Fixed housing of a lid hinge on a buffet pot; 4,000 a year.

- Datum: the hinge axis, and the middle of its length.
- Inside, inserted from the ends: two bearing sleeves and a damper, 24.9 mm in diameter, and a spring between the sleeves. Together they reach from -54 to +53.5 mm.
- M5 set screws from below lock them at -48, +27 and +45 mm. The middle one takes up to 1,000 N sideways.
- Below: a shelf 17.5 mm under the axis, with 4.5 mm holes at ±10 mm across and ±35 mm along. M4 screws reach 7.5 mm above it.
- Ends: turning caps, 33 mm in diameter, their faces at ±54.5 mm. A 25 x 2 mm O-ring goes between each cap and the housing, to keep water out and grease in.
- Load: 12 N·m about the axis when someone leans on the lid.
- In full view, in steam.

A round bore, a flat foot and a polished outside in one piece suit zinc die casting, with slides for the bore from both ends. The bore is reamed to 25 mm and the outside chromed.

The tube is 33 mm across, flush with the caps, with a 4 mm wall. It is 108 mm long, which leaves 0.5 mm to each cap. A rebate 1.2 mm deep in each end gives the O-ring 1.7 mm in all, so its 2 mm cord is squeezed by 15 percent.

The foot is a block 30 mm wide with 1° of draft. Solid, it would be far thicker than the tube and would sink as it cools. So it is cored from below between the screws, leaving at least 2 mm round the bore.

The M5 holes have 5 mm of wall to thread before they open into the bore. The M4 holes are drilled 13 mm deep and also break into it, but their screws stop short.

The model, in CadQuery:

```python
"""Barrel."""

import cadquery as cq
import math

BARREL_D, BARREL_L, BLOCK_W, BLOCK_H, BLOCK_SCREWS = 33, 108, 30, 17.5, (20, 70)
REBATE_D = 30.2
REBATE_L = 1.2
BORE_D = 25
SET_SCREW_Z = (-48, 27, 45)
BARREL_TAP = 13

UNDER_BLOCK = cq.Workplane("XZ", origin=(0, -BLOCK_H, 0))


def barrel_blank():
    """The barrel without its bore. Its block points to -y, and is cored from below between the screws."""
    screw_z, end = BLOCK_SCREWS[1] / 2, BARREL_L / 2 - 3
    pockets = cq.Sketch()
    for z0, z1 in ((-end, -screw_z - 3.5), (3.5 - screw_z, screw_z - 3.5), (screw_z + 3.5, end)):
        pockets = pockets.push([((z0 + z1) / 2, s * 9) for s in (-1, 1)]).rect(z1 - z0, 8).reset()
    pockets = pockets.vertices().fillet(1.5).reset()
    cores = (
        cq.Workplane("ZX", origin=(0, -BLOCK_H, 0))
        .placeSketch(pockets)
        .extrude(8, taper=2)
        .cut(cq.Workplane("XY").circle(BORE_D / 2 + 2).extrude(BARREL_L / 2, both=True))
    )
    cores = cores.edges().filter(lambda e: e.BoundingBox().ymin > 1 - BLOCK_H).fillet(0.5)

    top = BLOCK_W / 2 + 0.3
    bottom = top - BLOCK_H / math.tan(math.radians(89))
    block = (
        cq.Workplane("XY")
        .polyline([(-top, 0), (-bottom, -BLOCK_H), (bottom, -BLOCK_H), (top, 0)])
        .close()
        .extrude(BARREL_L / 2, both=True)
        .edges("|Z")
        .edges("<Y")
        .fillet(0.8)
    )
    return (
        cq.Workplane("XY")
        .circle(BARREL_D / 2)
        .extrude(BARREL_L / 2, both=True)
        .union(block)
        .cut(cores)
    )


# the bore, with a rebate at each end for the O-rings
half, rebate_z = BARREL_L / 2, BARREL_L / 2 - REBATE_L
bore = (
    cq.Workplane("XZ")
    .polyline([
        (0, -half),
        (REBATE_D / 2, -half),
        (REBATE_D / 2 - 0.1, -rebate_z),
        (BORE_D / 2, -rebate_z),
        (BORE_D / 2, rebate_z),
        (REBATE_D / 2 - 0.1, rebate_z),
        (REBATE_D / 2, half),
        (0, half),
    ])
    .close()
    .revolve(360, (0, 0), (0, 1))
)

# M4 for the shelf, M5 for the set screws; they break into the bore
result = (
    barrel_blank()
    .cut(bore)
    .copyWorkplane(UNDER_BLOCK)
    .rarray(BLOCK_SCREWS[0], BLOCK_SCREWS[1], 2, 2)
    .hole(4, BARREL_TAP)
    .copyWorkplane(UNDER_BLOCK)
    .pushPoints([(0, z) for z in SET_SCREW_Z])
    .hole(5, BARREL_TAP)
)
```
